Needed 20,000 times a year, this is the reflector and body of an indoor wall light's turning head, and it joins two steel end cups whose skirts have a 52.4 mm bore. Taking the lamp's axis as datum, the shoulders in the cups are 238 mm apart, with 8.8 mm of straight skirt beyond each; a fixed lamp holder 31 mm across and an LED candle bulb of up to 37 × 104 mm lie on the axis inside. The light must leave along one side, the bulb must come out sideways through the same opening, hands will touch the edges, and the head passes on a turning effort of up to 0.4 N m and a load of 22 N.

An open section needs no slot cut in it, so the shade is roll formed from 0.6 mm DC01 strip and cut to 238 mm. Steel also spot welds to the steel cups, and the 8.8 mm lap at each end gives the electrodes room. The outside diameter is 52.4 mm, to lie against the skirts.

The arc covers 214 degrees. Both long edges are folded inward into open hems with a 3 mm leg and a 0.3 mm inside radius, which hides the cut edge from the hand and stiffens the free sides. Between the hems 46 mm remains, so a 37 mm bulb passes with 4.5 mm on each side. In place, it is 5.9 mm from the hems.

The shade is coated after welding, black outside and white inside to throw the light out.

CAD program (CadQuery, mm):

```python
"""Shade. Along z; the middle of the shell lies toward +x."""

import math

import cadquery as cq

BRACKET_L = 250  # over the ears
BRACKET_T = 1.5
CAP_D = 54
CAP_T = 0.8
CAP_R = 3  # outside corner
FLANGE_T = 1  # the bearing's flange parts cap and ear
END_PLAY = 1  # at the far ear: the head drops in freely, and its length doesn't load the spring
CAP_AT = BRACKET_T + FLANGE_T  # places are measured inward from an ear's outer face
SHADE_T = 0.6
SHADE_R = CAP_D / 2 - CAP_T  # outside: it lies in the caps' skirts
SHADE_AT = CAP_AT + CAP_R
SHADE_L = BRACKET_L - 2 * SHADE_AT - END_PLAY
SHADE_ARC = 214  # leaves an opening of 140 between the hems
HEM_LAND, HEM_R, HEM_LEG = 1, 0.3, 3  # both edges are hemmed inward

inner_r = SHADE_R - SHADE_T
c = math.cos(math.radians(SHADE_ARC / 2))
s = math.sin(math.radians(SHADE_ARC / 2))
shade = (
    cq.Workplane("XY")
    .moveTo(SHADE_R * c, -SHADE_R * s)
    .threePointArc((SHADE_R, 0), (SHADE_R * c, SHADE_R * s))
    .lineTo(inner_r * c, inner_r * s)
    .threePointArc((inner_r, 0), (inner_r * c, -inner_r * s))
    .close()
    .extrude(SHADE_L)
)

fold = HEM_R + SHADE_T
hem = (
    cq.Workplane("XY")
    .transformed(rotate=(0, 0, SHADE_ARC / 2))
    .moveTo(SHADE_R, 0)
    .lineTo(SHADE_R, HEM_LAND)
    .threePointArc((SHADE_R - fold, HEM_LAND + fold), (SHADE_R - 2 * fold, HEM_LAND))
    .vLine(-HEM_LEG)
    .hLine(SHADE_T)
    .vLine(HEM_LEG)
    .threePointArc((SHADE_R - fold, HEM_LAND + HEM_R), (inner_r, HEM_LAND))
    .lineTo(inner_r, 0)
    .close()
    .extrude(SHADE_L)
)

result = shade.union(hem).union(hem.mirror("XZ"))
```
